This is the fixed frame of a bench chain grinder, used in a dusty shed; 50,000 a year. Bench top is z = 0, the vise's swivel axis x = y = 0, the bench's edge x = 58.

- Two M6 bench bolts: (125, ±37).
- Vise: sits at z = 24, rim 78 mm outside, 72 inside, held by an M8 bolt and a hand knob below. Its 30° lug, 25 to 29 mm from the axis and 3 mm deep, points to +x at zero. Allow 35° each way, readable every 5° at −x.
- Hinge pin: 8 mm, fixed here, through (161.8, −13.7, 81.6), falling 28° toward −y. Along it from there, the arm's ears start 32 mm down and 50 up; a 17 mm spring lies 2 to 33 up.
- Depth screw: lands at (79, −9, 77), 30° off vertical, with 330 N; the pin then lifts with 200 N.
- The raised arm's tail needs a stop near (174, 41, 88).

One moulding can hold vise, stop and hinge in line, so I use PP-GF30 with 3 mm walls, open below for the core and stiffened by 1.6 mm ribs. The underside has a lip that meets the bench edge.

A ring 71.6 mm across centres the vise's 72 mm rim. A slot spanning 50° each side of +x stops the 30° lug at 35°. The ticks lie on a 30° slope at the nose, where the user sees them.

The post's top is cut square to the depth screw. The screw's lean also pushes the post sideways, so a bridge ties it to the tower. A separate heel catches the tail.

The tower is notched for the spring, and two ribs in the notch keep the coil in line while the pin goes in. The leaning hinge bore is drilled and reamed to 7.9 mm in a jig, so the 8 mm pin presses in. A slide forms the collar that fills the space out to the near ear, less 0.5 mm of play. Its hollow is 9.2 mm wide and clears the pin, which the tower's walls alone hold.

CAD program (CadQuery, mm):

```python
"""Base."""

from math import cos, radians, sin, tan
import cadquery as cq

WALL = 3
DECK, NOSE_R, NOSE_UNDER, LIP = 24, 51, 0.5, 4.5
BENCH_EDGE = 58
BASE_SIDE = [(-31, 41.5, 7), (0, 46, 150), (70, 49, 250), (125, 60, 90), (183.5, 55, 7)]  # x, half width, radius
BENCH_HOLE_X, BENCH_HOLE_Y, BENCH_HOLE_D = 125, 37, 6.6  # for two M6 bolts
SCALE_R, SCALE_SLOPE, SWIVEL, TICK = 39.5, 30, 35, 5
REGISTER_R, STOP_R, STOP_ARC = 35.8, 27, 30  # centring ring, and the lug whose slot ends the swivel
POST_X, POST_END, POST_Y, BRIDGE_Z = 65, 88, (-19, 9), 56
FLARE_X, FLARE_W, FLARE_R = (143, 155), 26, 13  # the bridge widens into the tower
TOWER_X, TOWER_Y, TOWER_FOOT = (148, 175), (-36, 39), 7
SADDLE_Y, SADDLE_DEPTH, KNUCKLE_R = (-15, 19), 22, 10.5  # the notch for the spring, and the tower's top
CRADLE_Y, CRADLE_W, CRADLE_T, CRADLE_TOP, CRADLE_PLAY = (3, 11), 20, 2, -4, 0.5  # two ribs keep the spring in line for the pin
HEEL_X, HEEL_Y = (164, 181.5), (29, 48)  # the raised arm's tail lands on this
TILT, DROOP, LIFT = 28, 10, 15
HINGE_AT = (166.5, -12.5)
TOWER_BORE = 7.9
HEAD_ON_BASE = cq.Location((0, -33, 118), (1, 0, 0), 90 + TILT) * cq.Location((0, 0, 0), (0, 0, 1), -DROOP)
HINGE = HEAD_ON_BASE * cq.Location((HINGE_AT[0], HINGE_AT[1], 0), (0, 0, 1), DROOP)
RAISED = HINGE * cq.Location((0, 0, 0), (0, 0, 1), -DROOP - LIFT)  # the hinge, turned with the raised arm
EAR_NEAR = 32
EAR_FAR = -50
EAR_PLAY = 0.5
TAIL_UNDER = 12.5
DEPTH_AT = (86, -2)
DEPTH_SEAT = 14
DEPTH_BOLT = 70
DEPTH_SCREW = cq.Location((DEPTH_AT[0], DEPTH_SEAT, DEPTH_AT[1]), (1, 0, 0), -90)  # in the head: z up the screw, from the lock nut's seat
SPRING_WIRE = 3
SPRING_R = 7
KNOBS = {8: (24, 13.5, 16, 8.5), 6: (18.5, 13, 14, 6)}  # by thread: lobes, knob's neck, lock nut's neck and its length
LOBE_H, KNOB_NECK, KNOB_GAP, HEAD_SUNK = 7.5, 5.5, 0.4, 1.5


def polar(r, angle):
    return r * cos(radians(angle)), r * sin(radians(angle))


def rounded(wire, corners):
    """The wire with a fillet at each corner (x, y, radius)."""
    for x, y, r in corners:
        at = cq.Vector(x, y, 0)
        nearest = min(wire.Vertices(), key=lambda v: (v.Center() - at).Length)
        wire = wire.fillet2D(r, [nearest])
    return wire


def outline(corners, inset=0):
    """A polygon from (x, y) or (x, y, radius), set in by inset."""
    shape = cq.Wire.makePolygon([cq.Vector(c[0], c[1], 0) for c in corners], close=True)
    shape = rounded(shape, [c for c in corners if len(c) == 3 and c[2]])
    if inset:
        shape = shape.offset2D(-inset, "intersection")[0]
    return shape


def prism(wire, start, end, angle=0, plane="XY"):
    """The outline extruded from start to end along the plane's normal, narrowing by the draft angle."""
    if angle < 0:  # it widens, so extrude it back from its wide end
        wide = wire.offset2D(abs(end - start) * tan(radians(-angle)), "intersection")[0]
        return prism(wide, end, start, -angle, plane)
    return (
        cq.Workplane(plane)
        .workplane(offset=start)
        .placeSketch(cq.Sketch().face(wire))
        .extrude(end - start, taper=angle)
    )


def along_y(wire, start, end, angle=0):
    return prism(wire, -start, -end, angle, "XZ")


def placed(location, body):
    return cq.Workplane(obj=body.val().moved(location))


def oblong(x0, x1, y0, y1, r=0):
    return outline([(x0, y0, r), (x1, y0, r), (x1, y1, r), (x0, y1, r)])


def disc(d, at=(0, 0)):
    return cq.Wire.makeCircle(d / 2, cq.Vector(at[0], at[1], 0), cq.Vector(0, 0, 1))


def turned(profile, start=0, arc=360):
    """The profile (r, z, radius) revolved about z."""
    return (
        cq.Workplane("XZ")
        .placeSketch(cq.Sketch().face(outline(profile)))
        .revolve(arc, (0, 0, 0), (0, 1, 0))
        .rotate((0, 0, 0), (0, 0, 1), start)
    )


def rib(a, b, edge, root, thick=1.6):
    """A rib from a to b, thickening from its free edge to its root."""
    a, b = cq.Vector(a[0], a[1], 0), cq.Vector(b[0], b[1], 0)
    way = b - a
    side = cq.Vector(-way.y, way.x, 0).normalized() * (thick / 2)
    return prism(outline([p.toTuple()[:2] for p in (a - side, b - side, b + side, a + side)]), edge, root, -0.6)


def knob_seat(m):
    """From a lock nut's seat up to its knob's neck."""
    return KNOBS[m][3] + LOBE_H + KNOB_GAP


def screw_tip(m, length):
    return knob_seat(m) + KNOB_NECK + HEAD_SUNK - length


def base_under():
    """All that lies under the base: the nose overhangs, and a lip meets the bench's edge."""
    edge = [(-120, NOSE_UNDER), (32, NOSE_UNDER, 20), (50, -LIP), (BENCH_EDGE, -LIP), (BENCH_EDGE + 0.5, 0), (250, 0), (250, -60), (-120, -60)]
    return prism(outline(edge), -130, 130, plane="XZ")


def base_form(inset):
    """Slab, stop post, bridge, tower and heel, set in by inset."""
    side = [c[:2] for c in BASE_SIDE]
    x, y = side[0]
    sides = cq.Wire.makePolygon([cq.Vector(px, -py, 0) for px, py in side] + [cq.Vector(px, py, 0) for px, py in side[::-1]])
    nose = cq.Edge.makeThreePointArc(cq.Vector(x, y, 0), cq.Vector(-NOSE_R, 0, 0), cq.Vector(x, -y, 0))
    plan = cq.Wire.assembleEdges([*sides.Edges(), nose])
    plan = rounded(plan, [(px, k * py, r) for px, py, r in BASE_SIDE for k in (1, -1)])
    if inset:
        plan = plan.offset2D(-inset)[0]

    post = prism(oblong(POST_X + inset, POST_END - inset, POST_Y[0] + inset, POST_Y[1] - inset, 7.5 - inset), DECK - 4, 90, 3)
    post = post.cut(placed(HEAD_ON_BASE * DEPTH_SCREW, prism(oblong(-50, 50, -60, 60), screw_tip(8, DEPTH_BOLT) - inset, 60)))
    if not inset:
        post = post.faces(">Z").edges().fillet(2)

    sides = [[(POST_X + 8, y), (FLARE_X[0], y, FLARE_R), (FLARE_X[1], y + k * FLARE_W)] for y, k in zip(POST_Y, (-1, 1))]
    plan_of_bridge = outline([*sides[0], (190, sides[0][-1][1]), (190, sides[1][-1][1]), *sides[1][::-1]], inset)
    bridge = (
        prism(plan_of_bridge, DECK - 4, 75, 3)
        .cut(placed(cq.Location((0, 0, BRIDGE_Z - inset), (1, 0, 0), 20), prism(oblong(0, 250, -80, 80), 0, 100)))
        .faces(">Z")
        .edges()
        .filter(lambda e: POST_END < e.Center().x < FLARE_X[1] + 4)
        .fillet(4.5 - inset)
        .intersect(prism(oblong(POST_X + 11, TOWER_X[0] + 1.5 + inset, -60, 60), 0, 80))
    )

    near, far = TOWER_Y
    ledge = outline([(-40, -150), (60, -150), (60, KNUCKLE_R), (-9, KNUCKLE_R, 10), (-40, -30)], inset)
    saddle = prism(oblong(120, 200, SADDLE_Y[0] - inset, SADDLE_Y[1] + inset), 30, 130, -1)
    saddle = saddle.intersect(placed(HINGE, prism(oblong(-50, 50, -SADDLE_DEPTH - inset, 60), -90, 90)))
    tower = (
        prism(outline([(near - TOWER_FOOT, DECK - 6), (far, DECK - 6), (far - 1.5, 125), (near + 1, 125), (near, 40, 45)], inset), 140, 180, plane="YZ")
        .intersect(prism(oblong(TOWER_X[0] + inset, TOWER_X[1] - inset, -60, 60), DECK - 3, 120, 0.6))
        .edges()
        .filter(lambda e: abs(e.tangentAt(0.5).z) > 0.5)
        .fillet(4 - inset)
        .intersect(placed(RAISED, prism(ledge, EAR_FAR + inset, 90)))
        .cut(saddle)
    )

    # the heel's rounded corners taper away with height, so it stops just above the tail's cut
    heel = prism(oblong(HEEL_X[0] + inset, HEEL_X[1] - inset, HEEL_Y[0] + inset, HEEL_Y[1] - inset, 4 - inset), 1, 100 - 3 * inset, 0.6)
    heel = heel.cut(placed(RAISED, prism(oblong(-60, 60, -TAIL_UNDER - inset, 60), -120, 40)))

    band = SWIVEL + 2 + 4 * inset
    r, slope = SCALE_R - 0.3 * inset, tan(radians(SCALE_SLOPE))
    form = (
        prism(plan, -LIP, DECK - inset, 4)
        .faces(">Z")
        .edges()
        .fillet(4 - inset)
        .cut(turned([(r - 2, DECK - inset + 2 * slope), (r + 20, DECK - inset - 20 * slope), (r + 20, DECK + 2)], 180 - band, 2 * band))
        .union(post)
        .union(bridge)
        .union(tower)
    )
    if not inset:
        foot = cq.selectors.BoxSelector((POST_X - 1, -43, DECK - 0.01), (TOWER_X[1] + 1, 43, DECK + 0.01))
        form = form.edges(foot).fillet(3)
    return form.union(heel)


def collar(grow=0):
    """Round the hinge pin on the tower's near side, and clear of it; it ends EAR_PLAY short of the arm's ear."""
    x, _, z = (HINGE * cq.Location((0, 0, EAR_NEAR))).toTuple()[0]
    return oblong(x - 7 - grow, x + 7 + grow, z - 7 - grow, z + 10.5 + grow, 6.9 + grow)


def base_moulding():
    ribs = prism(disc(15), NOSE_UNDER, DECK, -0.6)
    for angle in range(60, 360, 60):
        ribs = ribs.union(rib(polar(5, angle), polar(62, angle), NOSE_UNDER, DECK))
    for x in (BENCH_EDGE - 1.5, 95, BENCH_HOLE_X):
        ribs = ribs.union(rib((x, -62), (x, 62), -LIP, 60))
    for k in (1, -1):
        ribs = ribs.union(rib((BENCH_EDGE - 1.5, k * 27), (BENCH_HOLE_X, k * 27), 0, DECK))
        ribs = ribs.union(prism(disc(12, (BENCH_HOLE_X, k * BENCH_HOLE_Y)), 0, DECK, -0.6))
    ribs = ribs.intersect(base_form(WALL / 2))

    base = base_form(0).cut(base_form(WALL)).union(ribs).cut(base_under())
    base = base.union(turned([(REGISTER_R - 2.4, DECK), (REGISTER_R, DECK), (REGISTER_R - 0.55, DECK + 2), (REGISTER_R - 2.2, DECK + 2)]))

    ring = along_y(collar(), TOWER_Y[0] + 1.5, -50, 0.6).cut(along_y(collar(-2.4), TOWER_Y[0] + 1.5, -50, -0.6))
    base = base.union(ring.intersect(placed(HINGE, prism(disc(60), EAR_NEAR - EAR_PLAY, 0))))

    seat = prism(oblong(-20, 20, -SADDLE_DEPTH - 1, CRADLE_TOP), -60, 30)
    seat = placed(HINGE, seat.cut(prism(disc(2 * (SPRING_R + CRADLE_PLAY) + SPRING_WIRE), -60, 30)))
    hinge_x = HINGE.toTuple()[0][0]
    for y in CRADLE_Y:
        base = base.union(rib((hinge_x - CRADLE_W / 2, y), (hinge_x + CRADLE_W / 2, y), 90, 55, thick=CRADLE_T).intersect(seat))

    base = base.cut(prism(disc(8.5), 0, DECK, -0.6))
    for k in (1, -1):
        base = base.cut(prism(disc(BENCH_HOLE_D, (BENCH_HOLE_X, k * BENCH_HOLE_Y)), 0, DECK, -0.6))
    end = SWIVEL + STOP_ARC / 2 + 0.1
    base = base.cut(turned([(STOP_R - 3, DECK - WALL), (STOP_R + 3, DECK - WALL), (STOP_R + 3, DECK), (STOP_R - 3, DECK)], -end, 2 * end))
    for angle in range(-SWIVEL, SWIVEL + 1, TICK):
        ends = (0.7, 5 if angle % 10 else 7.5)
        floor = [(SCALE_R + r, DECK - 0.7 - r * tan(radians(SCALE_SLOPE))) for r in ends]
        base = base.cut(turned([*floor, (floor[1][0], DECK), (floor[0][0], DECK)], 180 + angle - 0.65, 1.3))
    return base


base = base_moulding().cut(placed(HINGE, prism(disc(TOWER_BORE), EAR_FAR - 1, EAR_NEAR)))

result = base
```
